This bracket holds an upright spray pump against the outside of a plastic tank whose wall leans 20° out over the pump. Take as datum the pump's axis at the underside of its support: the plane of the tank's fixing faces passes 79 mm behind it at that height, with M4 inserts 55 mm up the slope at 16 mm either side and one more on the centre line at 105 mm, while the pump, 52 mm square at its foot and 116 high, takes two M4 screws from below, 20 mm before and behind its axis. Pump and meter weigh 0.7 kg, a hard landing multiplies that by 3.6, everything gets wet with chemicals, and we need 200 a year.

A shelf and a back leg from one strip of 3 mm 5052 do this with a single bend, and neither a weld nor a mould. The sheet turns through 110°, so the leg lies flat on the leaning wall while the shelf stays level.

The shelf is 56 mm wide, just over the pump's foot. The leg keeps that width past the lower pair of inserts, then tapers to 24 mm just above the single upper one. Three fixings spread over 50 mm of slope keep the pump from nodding.

In a landing the pump weighs 25 N. At 79 mm that bends the sheet with 2 N m, or about 24 MPa across 56 by 3 mm, far below yield. The bend's inner radius equals the sheet's thickness. The piece is tumbled and anodised.

The part in FreeCAD (millimetres):

```python
"""Pump bracket."""

import math
import FreeCAD as App
import Part
from FreeCAD import Vector

SHEET_T = 3
K_FACTOR = 0.38
TANK_ROWS = [(560, 175, 122), (624, 228, 233), (745, 272, 277), (932, 272, 277)]
TANK_SLOPE = math.degrees(math.atan2(TANK_ROWS[2][2] - TANK_ROWS[1][2], TANK_ROWS[2][0] - TANK_ROWS[1][0]))
INSERT_FLANGE = 2
PUMP_AT = (185, -305, 602)
BRACKET_HOLES = [(-16, 55), (16, 55), (0, 105)]


def cos(a): return math.cos(math.radians(a))


def tan(a): return math.tan(math.radians(a))


def opposed(x, y):
    return [(x, y), (-x, -y)]


def outline(points, t):
    """A polygonal plate; the third number rounds that corner."""
    corners = [Vector(x, y, 0) for x, y, r in points]
    plate = Part.Face(Part.makePolygon(corners + corners[:1])).extrude(Vector(0, 0, t))
    for x, y, r in points:
        middle = Vector(x, y, t / 2)
        plate = plate.makeFillet(r, [e for e in plate.Edges if e.CenterOfMass.distanceToPoint(middle) < 1e-4])
    return plate


def mirrored(half):
    """A closed outline from its half at x > 0."""
    return half + [(-p[0], *p[1:]) for p in reversed(half)]


def allowance(t, angle=90):
    return math.radians(abs(angle)) * (1 + K_FACTOR) * t


def folded(sheet, start, angle, t):
    """Sheet metal from its flat, bent up by angle from y = start."""
    length = allowance(t, angle)
    axis = Vector(0, start, 2 * t)
    base = sheet.common(Part.makeBox(200, 200, 20, Vector(-100, start - 200, -10)))
    flange = sheet.common(Part.makeBox(200, 200, 20, Vector(-100, start + length, -10)))
    edge = next(f for f in base.Faces if abs(f.CenterOfMass.y - start) < 1e-6)
    bend = edge.revolve(axis, Vector(1, 0, 0), angle)
    flange = flange.translated(Vector(0, -length, 0)).rotated(axis, Vector(1, 0, 0), angle)
    return base.multiFuse([bend, flange]).removeSplitter()


PUMP_REACH = -PUMP_AT[1] - TANK_ROWS[1][2] - (PUMP_AT[2] - SHEET_T - TANK_ROWS[1][0]) * tan(TANK_SLOPE) - INSERT_FLANGE / cos(TANK_SLOPE)


def bracket_flat(reach, angle):
    """A shelf whose back leg lies on the tank, at reach behind the unit that it carries."""
    setback = 2 * SHEET_T * tan(angle / 2)
    def up(s): return reach - 2 * setback + allowance(SHEET_T, angle) + s
    flat = outline(mirrored([(28, -28, 5), (28, up(BRACKET_HOLES[0][1] + 5), 10), (12, up(BRACKET_HOLES[2][1] + 9), 5)]), SHEET_T)
    for x, y in opposed(0, 20) + [(x, up(s)) for x, s in BRACKET_HOLES]:
        flat = flat.cut(Part.makeCylinder(2.25, SHEET_T + 2, Vector(x, y, -1)))
    return flat, reach - setback, angle, SHEET_T


def pump_bracket_flat(): return bracket_flat(PUMP_REACH, 90 + TANK_SLOPE)


result = folded(*pump_bracket_flat())
Part.show(result)
```
